- Holds the outer ring of a robot joint's output bearing in its housing, and carries the output seal.
- Yearly need: 2,400.
- Datum: z = 0 at the output face, z running into the joint.
- Housing: front face at z = 5, bore 65 mm, outside 77.9 mm. Its metal between those diameters can be tapped.
- Outer ring: 65 mm outside, 10 mm wide and graded within 0.02 mm, against a shoulder at z = 15.97. It must be clamped; the inner ring, up to about 52 mm across, must not be touched.
- Seal: 45 × 52 × 4 mm, running on a 45 mm flange.
- The link's flat web turns past at z = 0, and nothing may reach it.
- Load: tilting moments up to 101 N m. Splashes reach the front; flange sealant shuts the joint between cap and housing.

There are only 5 mm between the turning web and the housing, and they must hold a 4 mm seal and the screw heads. The cap is therefore stepped: a 60 mm collar round the seal begins at z = 0.8, and the screw rim lies back at z = 2. Button heads 1.65 mm high then stay 0.35 mm clear of the web.

Eight M3 on a 71.5 mm circle share the tilt, at 4 × 101 / (8 × 0.0715) = 710 N for the worst one.

A 64.97 mm spigot enters the housing by 1 mm and ends at z = 6. The ring's room is then 9.97 mm for a 10 mm ring, so the cap clamps it by 0.03 and still lies solid on the housing.

Inside, a small shoulder at 49.6 mm stops the seal when it is pressed flush. It stands 0.5 mm clear of the inner ring. Everything but the screw holes is round, so the cap is turned from 6061.

The model, in FreeCAD:

```python
"""Large bearing cap."""

import math
import FreeCAD as App
import Part
from FreeCAD import Vector

Z = Vector(0, 0, 1)
FIT = 0.03  # play of a pilot, off the shaft
SEAT_FIT = 0.08  # of the joint's housing in the arm's casting; the cap's rim is as wide as the housing
CLEARANCES = {2.5: 2.9, 3: 3.4, 4: 4.5, 5: 5.5, 6: 6.6}
CAP_FRONT = 2
HOUSING_FRONT = 5
ROLLER_FRONT = 6
SEAL_W = 4
SEAL_FRONT, SEAL_COLLAR, SEAL_SHOULDER, SEAL_RELIEF = 0.8, 4, 1.2, 0.5  # the output seal is pressed flush, onto a shoulder that stands clear of the inner ring

COLLAR = 78
ROLLER = (40, 52, 65)  # crossed roller bearing: bore, pitch circle, outside
CAP_SCREW = 3


def polar(radius, angle, z=0):
    return Vector(radius * math.cos(math.radians(angle)), radius * math.sin(math.radians(angle)), z)


def circle_of(diameter, count, z, start=0):
    return [polar(diameter / 2, start + 360 * k / count, z) for k in range(count)]


def outline(corners):
    """A closed face through corners (u, v); a third entry chamfers that corner."""
    points = [Vector(corner[0], 0, corner[1]) for corner in corners]
    path = []
    for i, corner in enumerate(corners):
        at = points[i]
        if len(corner) > 2:
            for neighbour in (points[i - 1], points[(i + 1) % len(points)]):
                way = neighbour - at
                path.append(at + way * (corner[2] / way.Length))
        else:
            path.append(at)
    return Part.Face(Part.makePolygon(path + path[:1]))


def cap_circle(z):
    return circle_of((ROLLER[2] + COLLAR) / 2, 8, z, 22.5)


def bearing_cap_profile():
    seal, spigot, rim = ROLLER[1] / 2, (ROLLER[2] - FIT) / 2, (COLLAR - SEAT_FIT) / 2
    collar, shoulder, floor, relief = seal + SEAL_COLLAR, seal - SEAL_SHOULDER, SEAL_FRONT + SEAL_W, ROLLER_FRONT - SEAL_RELIEF
    return outline([(seal, SEAL_FRONT, 0.3), (collar, SEAL_FRONT, 0.3), (collar, CAP_FRONT), (rim, CAP_FRONT, 0.3), (rim, HOUSING_FRONT), (spigot, HOUSING_FRONT),
                    (spigot, ROLLER_FRONT, 0.3), (seal + SEAL_RELIEF, ROLLER_FRONT), (seal, relief), (shoulder, relief), (shoulder, floor), (seal, floor)])


def bearing_cap_holes():
    depth = HOUSING_FRONT - CAP_FRONT
    return [Part.makeCylinder(CLEARANCES[CAP_SCREW] / 2, depth + 2, at, Z) for at in cap_circle(CAP_FRONT - 1)]


profile = bearing_cap_profile()
piece = profile.revolve(Vector(0, 0, 0), Z, 360)

result = piece.cut(bearing_cap_holes())
Part.show(result)
```
